A replaceable high-voltage feedthrough bolts to an ion pump at this part. With the sealing face as datum, the joint follows CF16: 34 mm outside, six M4 screws on a 27 mm circle, a copper gasket in a 21.4 mm recess and a knife edge at 18.3 mm. The screws are 16 mm long and pass through 10.5 mm of the feedthrough's parts first; they can only be put in from that side. Behind, a tube 19 mm across with a 1.5 mm wall ends 3.5 mm from the sealing face. A 7 mm rod at up to 7.7 kV runs through the centre, with at least 3 mm clear all round. Bakes reach 350 °C, in ultra-high vacuum. Yearly need: 400.

Since the screws enter from the feedthrough's side only, the six holes are tapped M4 right through and no nuts are needed. The flange is 7.5 mm thick, and the screws engage 5.5 mm of it.

It is turned from 304L bar, which is hard enough to bite copper and welds to the tube. The whole knife edge is cut in one chucking, so that it runs true. Its flank ends in a 0.55 mm flat beside the recess wall, where the tool needs room.

In the back is a socket of 19.4 mm bore, 4 mm deep, for the tube. The flange's own bore is 16 mm, the same as the tube's, so the weld is made from within the bore and leaves no crevice to the vacuum. It also leaves 4.5 mm round the live rod. Under the socket 2.3 mm of metal remain behind the gasket recess.

The model, in CadQuery:

```python
"""Port flange."""

from math import radians, tan
import cadquery as cq

# CF16, at the feedthrough
OUTSIDE, THICK, RECESS, KNIFE = 34, 7.5, 21.4, 18.3
CIRCLE, BOLTS, SCREW = 27, 6, 4
KNIFE_DEPTH, KNIFE_FLOOR, KNIFE_BACK, KNIFE_ANGLE = 0.65, 1.2, 0.2, 20
KNIFE_LAND = 0.55  # the flank ends in a flat as wide as the lathe tool, below the gasket's rim
WELD_PLAY = 0.4
PORT_D = 19
PORT_WALL = 1.5
PORT_SOCKET = 4
PORT_CHAMFER = 0.5
PORT_SEAT = PORT_D + WELD_PLAY
PORT_BORE = PORT_D - 2 * PORT_WALL


def knife_recess(land=KNIFE_LAND):
    """A CF gasket's room, below a face at height 0."""
    wall, tip = RECESS / 2, KNIFE / 2
    root = KNIFE_DEPTH + (wall - land - tip) * tan(radians(KNIFE_ANGLE))
    return (
        cq.Workplane("XZ")
        .polyline([(0, 0), (0, -KNIFE_FLOOR), (tip - KNIFE_BACK, -KNIFE_FLOOR), (tip, -KNIFE_DEPTH),
                   (wall - land, -root), (wall, -root), (wall, 0)])
        .close()
        .revolve(360, (0, 0), (0, 1))
    )


socket = cq.Workplane("XY", origin=(0, 0, -THICK)).circle(PORT_SEAT / 2).extrude(PORT_SOCKET)

result = (
    cq.Workplane("XY")
    .circle(OUTSIDE / 2)
    .extrude(-THICK)
    .edges("%CIRCLE")
    .chamfer(PORT_CHAMFER)
    .cut(knife_recess())
    .cut(socket)
    .copyWorkplane(cq.Workplane("XY"))
    .hole(PORT_BORE)
    .copyWorkplane(cq.Workplane("XY"))
    .polarArray(CIRCLE / 2, 180 / BOLTS, 360, BOLTS)
    .hole(SCREW)
)
```
